In a robot gripper a small pinion sits well in front of its motor and drives two racks, one on each side. This piece carries the pinion. Heights are from the front of the motor's case.

- Motor output: face at height 1, bore 20 and 2 deep, six M3 threads 5.3 deep on a 27 circle (30° and every 60°), and one 3 mm dowel on that circle at 0°, 3.5 proud.
- Gripper housing, fitted after this piece: a recess 36 across up to height 6, then a hole 11 across up to 10.
- Guide blocks, which carry the racks: they slide past the stem on both sides, 10 apart, from height 11.5 to 18.
- Pinion: bore 8, from height 18.6 to 22.8, pressed on from the front after the housing and the guides, and before the racks. Its root diameter is 14.
- Finger carriers slide across from height 23.
- Torque: 3 N m at peak, reversing. The racks' side forces cancel.
- 400 a year.

The order of assembly gives the shape: everything in front of the flange must pass an 11 mm hole, and the pinion follows afterward. So this is a flange with a slim stem, turned from 7075 bar in one piece.

The flange is 35 across and 4 thick, which leaves 1 mm to the recess's floor. Its 19.96 spigot centres it in the motor's bore, six countersunk M3x8 reach 4 mm into the output, and the dowel stands 3.5 into the flange.

The stem is 9.4 across, 0.8 clear all round in the housing's hole. The guide blocks are what limits it: they pass 0.3 from it on each side. At height 18.6 it steps down to 8.03, and that shoulder sets the pinion's height. It ends at 22.8, just under the carriers.

As the racks' forces cancel, the stem only twists: 16 x 3,000 / (π x 8³) = 30 MPa. The press fit must pass the same 3 N m on 3.8 of length, for which it needs about 65 MPa of pressure; 0.03 of interference gives more.

CAD program (OpenSCAD, mm):

```openscad
// Pinion hub.

$fn = 96;

CLEAR = 3.4;
SCREW = 3;
SUNK = 2.24;
LEAD_IN = 0.4;
PLAY = 0.04;
DOWEL_SLIP = 3.02;
OUT_R = 13.5;
OUT_D = 35;
OUT_PROUD = 1;
PILOT_D = 20;
PILOT_H = 1.5;
BOX_FLOOR = 10;
BLOCK_H = 8;
FACE = 5;
PINION_BORE = 8;
RACK_Z = BOX_FLOOR + BLOCK_H;
PINION_Z = RACK_Z + 0.6;  // its teeth pass over the guide blocks
JAW_Z = RACK_Z + FACE;
eps = 0.01;

OUT_HOLES = [30:60:330];
OUT_DOWELS = [0, 120, 240];  // the motor's one dowel stands in the first of the three places
OUT_DOWEL = OUT_DOWELS[0];

module polar(r, angles) {
    for (a = angles)
        rotate([0, 0, a]) translate([r, 0, 0]) children();
}

module hole(d, depth) {
    translate([0, 0, -depth - eps]) cylinder(d = d, h = depth + 2 * eps);
}

module countersunk(d, depth) {
    sink = (SUNK * d - CLEAR) / 2;
    hole(CLEAR, depth);
    translate([0, 0, -sink])
        cylinder(r1 = CLEAR / 2, r2 = SUNK * d / 2 + eps, h = sink + eps);
}

// Revolves (diameter, z) points about z.
module turned(outline) {
    rotate_extrude() polygon([for (p = outline) [p[0] / 2, p[1]]]);
}

HUB_T = 4;
PINION_HUB_OUTLINE = [
    [0, OUT_PROUD - PILOT_H],
    [PILOT_D - PLAY - 2 * LEAD_IN, OUT_PROUD - PILOT_H],
    [PILOT_D - PLAY, OUT_PROUD - PILOT_H + LEAD_IN],
    [PILOT_D - PLAY, OUT_PROUD],
    [OUT_D, OUT_PROUD],
    [OUT_D, OUT_PROUD + HUB_T],
    [PINION_BORE + 1.4, OUT_PROUD + HUB_T],
    [PINION_BORE + 1.4, PINION_Z],
    [PINION_BORE + 0.03, PINION_Z],
    [PINION_BORE + 0.03, JAW_Z - 0.2 - LEAD_IN],
    [PINION_BORE + 0.03 - 2 * LEAD_IN, JAW_Z - 0.2],
    [0, JAW_Z - 0.2]
];

difference() {
    turned(PINION_HUB_OUTLINE);
    translate([0, 0, OUT_PROUD + HUB_T]) {
        polar(OUT_R, OUT_HOLES) countersunk(SCREW, HUB_T);
        polar(OUT_R, [OUT_DOWEL]) hole(DOWEL_SLIP, HUB_T);
    }
}
```
